A valve box rides on a robot's elbow. This part joins the elbow, the valves and the box's sheet hood. Datum: top of the elbow's saddles; x forward, y left.

- Saddles: M6 threads at x −12 and 62, y ±50.
- Hood, inside: 173 wide, rear wall at x −48.5, front wall at x 98.9. It comes down over this part from above.
- The hood is held, removably, through its own holes, 5 in diameter: one in each side wall at x 88, and two in the rear wall at y ±48, all 4 above the saddles.
- Valve block: 0.5 kg, two 4.5 holes 96 apart along x, centred at x 15, y 25.
- A cable gland, 34.6 over its corners, rises from the elbow at x 25, y −38.
- Oil mist. 300 a year.

The hood's screws enter from the side, so the floor needs edges thick enough for threads. At 8 mm, an M4 thread at mid-height has 2 mm of metal above and below. That also saves angle brackets. The thickness is far more than a 0.5 kg valve block needs.

The plate is laser cut from 6061-T6, drilled, tapped, tumbled and anodised. It measures 146 by 172. It touches the hood's rear wall, so the screws there pull the sheet flat against it. At the sides it leaves a gap of 0.5 each, because the hood comes down over it: with a tolerance of 0.5 on the bent sheet and 0.2 on the plate, a plate of the full 173 could overlap the hood by 0.7 and jam. At 172, 0.3 of play is left at worst. The side screws draw the sheet in over the gap. At the front it stops 1.4 short of the wall.

Four 6.6 holes take the saddle screws. Two M4 threads go right through for the valve block. A 38 hole clears the gland's corners by about 1.7. The four edge threads are 9 deep. The corners are rounded to 5.

The part in CadQuery (millimetres):

```python
"""Box floor."""

import cadquery as cq

NX, PY, NY = (-1, 0, 0), (0, 1, 0), (0, -1, 0)
PITCH = {4: 0.7}
CLEAR = {6: 6.6}
RIBS_X, RIB_Y = (-12, 62), 50
DUCT_AT = (25, -38)
VBOX_X = (-50, 100)
VBOX_W = 176
SHEET = 1.5
VFLOOR_T = 8
VBOX_SIDE_X = 88
VBOX_REAR_Y = 48
VALVES_AT, VALVES_SCREWS, DUCT_HOLE = (15, 25), 96, 38


def tap(d, depth, out, at):
    """The tool for a blind thread that is cut from the point at, against out."""
    pitch = PITCH[d]
    face = cq.Workplane(cq.Plane(origin=at, normal=out))
    thread = face.circle(d / 2).extrude(-depth)
    core = face.circle((d - pitch) / 2).extrude(-depth - 3 * pitch)  # the core hole runs on for three pitches
    return thread.union(core)


VBOX_INSIDE = VBOX_W - 2 * SHEET
VFLOOR_W = VBOX_INSIDE - 1  # 0.5 of play a side for the hood, which comes down over the floor

sides = (VBOX_SIDE_X, VFLOOR_W / 2, VFLOOR_T / 2)
sides_right = (VBOX_SIDE_X, -VFLOOR_W / 2, VFLOOR_T / 2)
rear = [(VBOX_X[0] + SHEET, s * VBOX_REAR_Y, VFLOOR_T / 2) for s in (1, -1)]
valves = [(VALVES_AT[0] + s * VALVES_SCREWS / 2, VALVES_AT[1]) for s in (1, -1)]
screws = [(x, s * RIB_Y) for x in RIBS_X for s in (1, -1)]

floor = (
    cq.Workplane("XY")
    .center(sum(VBOX_X) / 2 - 0.5, 0)
    .rect(VBOX_X[1] - VBOX_X[0] - 2 * SHEET - 1, VFLOOR_W)
    .extrude(VFLOOR_T)
    .edges("|Z")
    .fillet(5)
)

floor = (
    floor
    .faces(">Z").workplane(origin=(0, 0, VFLOOR_T)).pushPoints([DUCT_AT]).hole(DUCT_HOLE)
    .faces(">Z").workplane(origin=(0, 0, VFLOOR_T)).pushPoints(valves).hole(4)
    .faces(">Z").workplane(origin=(0, 0, VFLOOR_T)).pushPoints(screws).hole(CLEAR[6])
)

for out, at in [(PY, sides), (NY, sides_right), *[(NX, p) for p in rear]]:
    floor = floor.cut(tap(4, 9, out, at))

result = floor
```
